- Holds a grease pump upright at the end of a moving robot carriage.
- Datum: the carriage's top face, below the middle of the pump's back. The carriage ends 10 mm further along the travel.
- Pump: 4.4 kg, with a back plate 196 mm wide, from 188 to 248 mm above the datum. Its two M6 holes lie 88 mm before the middle at 204 mm height, and 88 mm past it at 233 mm. The tank hangs down to 48 mm above the carriage, in front of the back plate.
- When the carriage runs into its buffers, the overhanging side of the pump passes above the track's end plate, whose top is 42 mm above the datum.
- The carriage has two M8 threads for the bracket, 34 mm in front of the pump's back, 78 and 14 mm before the middle.
- A striker plate for one buffer is welded into the carriage's end, from 3 mm before the middle to 10 mm past it. It stands 29 mm above the carriage and begins 50 mm in front of the pump's back, with a 4 mm gap for the weld beside it.
- Oil and chips, with constant starting and stopping.
- One per machine, 40 a year.

A 4.4 kg pump close to its mounting loads the bracket with only a few newton metres, so one bent plate is enough. I cut it by laser from 6.35 mm S235 and bend it once into an L. That thickness also gives the two M6 screws about one diameter of thread, with no nuts behind.

The upright is 196 mm wide and 250 mm high, to back the whole of the pump's plate. The foot turns in under the tank, where two 9 mm holes take M8 screws. It reaches 44 mm in front of the upright, which clears the striker plate's weld gap by 2 mm and leaves 10 mm from the holes' centres to the edge. A foot of 50 mm would stand right against the striker plate and on top of its weld, and wouldn't lie flat.

Almost half the width hangs past the carriage's end. There I cut away the foot and the lowest 52 mm of the upright, from 8 mm past the middle. The edge then clears the end plate by about 10 mm when the buffers give way.

The part in build123d (millimetres):

```python
"""Pump bracket."""

from collections import namedtuple
from build123d import *

CUT = Mode.SUBTRACT
MIDDLE = ((0, 0),)
Holes = namedtuple("Holes", "face spots d depth kind sink", defaults=("plain", None))
Fold = namedtuple("Fold", "face corners thick radius wide")


def level(z=0, x=0, y=0, way=1):
    """A face that looks along z."""
    return Plane((x, y, z), (1, 0, 0), (0, 0, way))


def side(x=0, y=0, z=0, way=1):
    """A face that looks along x, with z upward on it."""
    return Plane((x, y, z), (0, way, 0), (way, 0, 0))


def front(y=0, x=0, z=0, way=-1):
    """A face that looks along y, with z upward on it."""
    return Plane((x, y, z), (-way, 0, 0), (0, way, 0))


def grid(xs, ys):
    return [(x, y) for x in xs for y in ys]


PITCH = {4: 0.7, 5: 0.8, 6: 1, 8: 1.25, 10: 1.5, 12: 1.75, 16: 2, 20: 2.5}  # ISO 261
TAP_DRILL = {4: 3.3, 5: 4.2, 6: 5, 8: 6.8, 10: 8.5, 12: 10.2, 16: 14, 20: 17.5}
CLEAR = {4: 4.5, 5: 5.5, 6: 6.6, 8: 9, 10: 11, 12: 13.5, 16: 17.5, 20: 22}  # ISO 273
BEAM_HIGH = 203.2
BEAM_UNDER = 77
BEAM_TOP = BEAM_UNDER + BEAM_HIGH
BRACKET = 6.35
GROUND_XL = 25
PAD_HIGH = 15.5
SEAT_Z = BEAM_TOP + PAD_HIGH
BLOCK_TOP = 70
CARRIAGE_Z = SEAT_Z + BLOCK_TOP
DECK_Z = CARRIAGE_Z + GROUND_XL
PUMP_AT = (182, 985, 579)
PUMP_SCREWS = [(-88, 16), (88, 45)]
PUMP_BRACKET_WIDE, PUMP_BRACKET_HIGH, PUMP_BRACKET_FOOT, PUMP_NOTCH, PUMP_BRACKET_SCREWS = 196, 250, 44, (8, 52), grid([34], (-78, -14))  # the foot stays off the striker's weld
PUMP_BRACKET_HOLES = [Holes(side(0, 0, PUMP_AT[2] - DECK_Z), PUMP_SCREWS, 6, BRACKET, "tapped through")]


def outline(corners):
    """A closed outline through corners (x, y) or (x, y, radius)."""
    points = [corner[:2] for corner in corners]
    turn = sum(a[0] * b[1] - a[1] * b[0] for a, b in zip(points, points[1:] + points[:1]))
    with BuildSketch() as sketch:
        Polygon(*(points if turn > 0 else points[::-1]), align=None)
        for x, y, radius in (corner for corner in corners if len(corner) == 3):
            fillet(sketch.vertices().sort_by_distance((x, y, 0))[0], radius)
    return sketch.sketch


def turned(face, corners, mode=Mode.ADD):
    """Revolves an outline of (radius, height) about the face's normal."""
    revolve(Plane(face.origin, face.x_dir, -face.y_dir) * outline(corners), Axis(face.origin, face.z_dir), mode=mode)


def disc(face, across, start, end, mode=Mode.ADD, at=MIDDLE):
    with BuildSketch(face.offset(start)) as sketch, Locations(*at):
        Circle(across / 2)
    extrude(sketch.sketch, end - start, dir=face.z_dir, mode=mode)


def slab(face, size, start, end, mode=Mode.ADD, at=MIDDLE, taper=0):
    """size: wide, long and, if its corners are round, their radius."""
    with BuildSketch(face.offset(start)) as sketch, Locations(*at):
        RectangleRounded(*size) if len(size) == 3 else Rectangle(*size)
    extrude(sketch.sketch, end - start, dir=face.z_dir, taper=taper, mode=mode)


def core_depth(holes):
    """How deep the drill goes under a blind thread or a reamed seat."""
    return holes.depth + (2.5 * PITCH[holes.d] if holes.kind == "tapped" else 1)


def ream_drill(across):
    return round(across) - (0.2 if across < 13 else 0.5)


def drill(*patterns):
    for holes in patterns:
        disc(holes.face, holes.d, -holes.depth, 0, CUT, holes.spots)
        if holes.kind == "tapped":
            disc(holes.face, TAP_DRILL[holes.d], -core_depth(holes), 0, CUT, holes.spots)
        for spot in holes.spots if holes.kind == "reamed" else ():
            r, tip, floor = holes.d / 2, ream_drill(holes.d) / 2, -core_depth(holes)
            turned(Plane(holes.face.location * Pos(*spot)), [(0, 0), (r, 0), (r, floor), (tip, floor), (0, floor - 0.6 * tip)], CUT)
        if holes.sink:
            disc(holes.face, holes.sink[0], -holes.sink[1], 0, CUT, holes.spots)


def folded(face, corners, thick, radius, wide):
    """Sheet bent at right angles, from the corners of its middle line."""
    with BuildSketch(face) as section:
        with BuildLine():
            FilletPolyline(*corners, radius=radius + thick / 2)
        trace(line_width=thick)
    extrude(section.sketch, wide / 2, both=True)


PUMP_FOLD = Fold(front(), [(PUMP_BRACKET_FOOT, BRACKET / 2), (-BRACKET / 2, BRACKET / 2), (-BRACKET / 2, PUMP_BRACKET_HIGH)], BRACKET, BRACKET, PUMP_BRACKET_WIDE)

with BuildPart() as bracket:
    folded(*PUMP_FOLD)
    slab(level(0, 0, PUMP_NOTCH[0] + 100), (200, 200), 0, PUMP_NOTCH[1], CUT)  # to pass over the end plate
    disc(level(), CLEAR[8], 0, BRACKET, CUT, PUMP_BRACKET_SCREWS)
    drill(*PUMP_BRACKET_HOLES)

result = bracket.part
```
